Behind the motor in a robot arm's largest joints, one part carries the shaft's rear bearing, the brake and the circuit boards. Datum: the housing's shoulder, z = 0, rearward positive; angles from the side port.

- Housing: 84 mm bore behind the shoulder; M3 threads on radius 38 at 80°, 200° and 320°.
- Bearing 20 × 27 × 4 at z −2 to 2. Its outer ring slides, pushed forward by a 20 N wave washer, 0.6 high.
- Turning brake hub: 22.2 mm through the middle, 31 mm across from z 4.7 to 6.2.
- Outside radius 23 the windings end at z −0.5; inside it the rotor ends at −3.5 and the shaft's 28 mm shoulder at −3. A 47 mm brake disc turns from z 6.7.
- Seats at z 6 for M2.5 studs: radius 27.5 at 60°, 180°, 300°; radius 37.5 at 0°, 120°, 240°.
- Brake bracket, also at z 6, radius 28.2: M2.5 screws at 96° and 144°, 3 mm dowels at 107° and 133°. It passes on a 1.7 kN sideways blow.
- Motor leads in a 6 mm tube, radius 28, 240°.
- 2,000 a year.

The shaft must run true to the housing, so the rim and the bearing seat have to be concentric. That makes this a turned part in 6061-T6, with both diameters cut in one chucking and the holes drilled afterwards.

The rim is 83.96 mm in the 84 mm bore. The seat is 27.02 mm, so the outer ring can slide under its washer. A 1.4 mm lip with a 24 mm opening backs the washer and clears the hub.

Bearing, washer, lip and hub flange need more depth than the 6 mm between shoulder and stud seats. A boss therefore reaches 2 mm forward, still 1 mm clear of the shaft's shoulder, and a recess 33 mm across and 2 mm deep takes the hub's flange.

The dowel holes are reamed 3 mm deep. Shared evenly, the blow gives 1,700 / (2 × 3 × 3) = 94 MPa of bearing pressure, well under the alloy's yield. The eight M2.5 threads run right through. The lead tube's hole is 5.8 mm, for a press fit.

The part in OpenSCAD (millimetres):

```openscad
// Large bearing plate. The housing's shoulder, the brief's z = 0, lies at z = 61 here; +z runs rearward, +x toward the side port.

$fn = 96;
eps = 0.01;

cap_screw_r = 37.5;
cap_screw_start = 0;
// inside
room_r = 42;
plate_screw_r = 38;

LEAD_IN = 0.5;
EDGE = 0.3;
SLIP = 0.02;  // off a pilot's radius
CLEARANCE = 3.4;  // M3
REAM_PAST = 0.6;  // a drill goes this much deeper than its reamer
DOWEL_D = 3;
DOWEL_L = 6;
DOWEL_PROUD = 3;
REAR_BEARING = [20, 27, 4];
PLATE_Z = 61;
PLATE_TOP = 67;
PLATE_BOSS_R = 16.5;
PLATE_RECESS_Z = 65;
REAR_BEARING_Z = 59;
PRELOAD_T = 0.6;
PLATE_SCREW_START = 80;
LEAD_ANGLE = 240;
LEAD_R = 28;
LEAD_HOLE = 5.8;
BRAKE_ANGLE = 120;
FOOT_R = 28.2;
FOOT_SCREW_ANGLE = 24;
FOOT_DOWEL_ANGLE = 13;
PILLAR_R = 27.5;
PILLAR_START = 60;

REAR_BEARING_TOP = REAR_BEARING_Z + REAR_BEARING[2];
PLATE_LIP_R = 12;
PLATE_LIP_Z = REAR_BEARING_TOP + PRELOAD_T;
through = PLATE_TOP - PLATE_Z + eps;

module polar(r, angle, z = PLATE_TOP) {
    rotate([0, 0, angle]) translate([r, 0, z]) children();
}

module circle_of(r, count, start = 0) {
    for (k = [0 : count - 1])
        polar(r, start + 360 * k / count) children();
}

// A hole that runs down from z = 0.
module drill(d, depth) {
    translate([0, 0, -depth]) cylinder(d = d, h = depth + eps);
}

// A blind reamed hole, drilled a little deeper.
module ream(d, depth) {
    drill(d, depth);
    drill(d - 0.2, depth + REAM_PAST);
}

// Two places under the brake bracket's foot, at this angle to either side of its middle.
module under_foot(angle) {
    for (side = [-1, 1])
        polar(FOOT_R, BRAKE_ANGLE + side * angle) children();
}

// M2.5 for the boards' pillars, the brake bracket and the cap's pillars.
module plate_tap_points() {
    circle_of(PILLAR_R, 3, PILLAR_START) children();
    under_foot(FOOT_SCREW_ANGLE) children();
    circle_of(cap_screw_r, 3, cap_screw_start) children();
}

module plate_outline() {
    seat_r = REAR_BEARING[1] / 2 + SLIP / 2;  // the rear bearing floats under its wave washer
    r = room_r - SLIP;
    polygon([
        [seat_r, REAR_BEARING_Z + EDGE],
        [seat_r + EDGE, REAR_BEARING_Z],
        [PLATE_BOSS_R - EDGE, REAR_BEARING_Z],
        [PLATE_BOSS_R, REAR_BEARING_Z + EDGE],
        [PLATE_BOSS_R, PLATE_Z],
        [r - LEAD_IN, PLATE_Z],
        [r, PLATE_Z + LEAD_IN],
        [r, PLATE_TOP - EDGE],
        [r - EDGE, PLATE_TOP],
        [PLATE_BOSS_R + EDGE, PLATE_TOP],
        [PLATE_BOSS_R, PLATE_TOP - EDGE],
        [PLATE_BOSS_R, PLATE_RECESS_Z],
        [PLATE_LIP_R, PLATE_RECESS_Z],
        [PLATE_LIP_R, PLATE_LIP_Z],
        [seat_r, PLATE_LIP_Z]
    ]);
}

difference() {
    rotate_extrude($fn = 240) plate_outline();
    circle_of(plate_screw_r, 3, PLATE_SCREW_START) drill(CLEARANCE, through);
    plate_tap_points() drill(2.5, through);
    under_foot(FOOT_DOWEL_ANGLE) ream(DOWEL_D, DOWEL_L - DOWEL_PROUD);
    polar(LEAD_R, LEAD_ANGLE) drill(LEAD_HOLE, through);
}
```
